- Closes the battery opening in a robot's chassis from below and carries the battery.
- Datum: middle of the opening, on the chassis underside, which is 23 above the floor.
- Opening: 198 x 62, with a finger notch 30 wide that reaches 45 to front and rear.
- The chassis has M4 threads at x ±60, y ±38.
- The battery, 196 x 60 and 2.4 kg, stands flush with the chassis underside. A foam strip above it, 180 x 14 and 3 thick, needs to be squeezed by 1 mm.
- Nuts stand down from the chassis beyond x ±107 and, at the rear, beyond y 49.
- Nothing may come within 16 of the floor, screw heads included.
- Dry indoor floors, with some grit. It is opened now and then with a hand tool.
- Yearly need: 50.

This is a lid that also has to hold 24 N of battery up against foam, with only 7 mm between the chassis and the lowest permitted point. A flat plate does it. I cut it by laser from 2 mm steel, deburr it and plate it with zinc.

The plate is 200 x 92. That covers the 198 mm opening and the 90 mm span of the finger notches by 1 mm at each edge, and stays inside the nuts. The corners have a 4 mm radius.

The four holes are 4.5 mm, to let M4 screws find their threads. With the plate at 21 mm above the floor and 2.2 mm button heads, the lowest point is 18.8 mm up.

The foam pushes down too. Squeezed by a third, a soft foam gives up to some 0.05 N/mm², which on 180 x 14 mm is 126 N, so with the battery the plate carries 150 N. Across the 76 mm between the screws, that bends a 120 mm width to 150 × 76 / 8 / 80 = 18 MPa, where the steel yields at 235 MPa, and makes it sag by about 0.05 mm. The plate stays flat and keeps the foam squeezed.

The model, in CadQuery:

```python
"""Battery hatch. Carries the battery, and presses it up against the foam strip.
z = 0 is the hatch's underside, 2 below the brief's datum."""

import cadquery as cq

CLEAR = {2.5: 2.9, 3: 3.4, 4: 4.5, 5: 5.5, 6: 6.6}  # clearance holes, ISO 273
HATCH = (200, 92, 2)
HATCH_HOLES = (120, 76)

hatch = (
    cq.Workplane("XY")
    .box(*HATCH, centered=(True, True, False))
    .edges("|Z")
    .fillet(4)
    .faces(">Z")
    .workplane(origin=(0, 0, HATCH[2]))
    .rarray(*HATCH_HOLES, 2, 2)
    .hole(CLEAR[4])
)

result = hatch
```
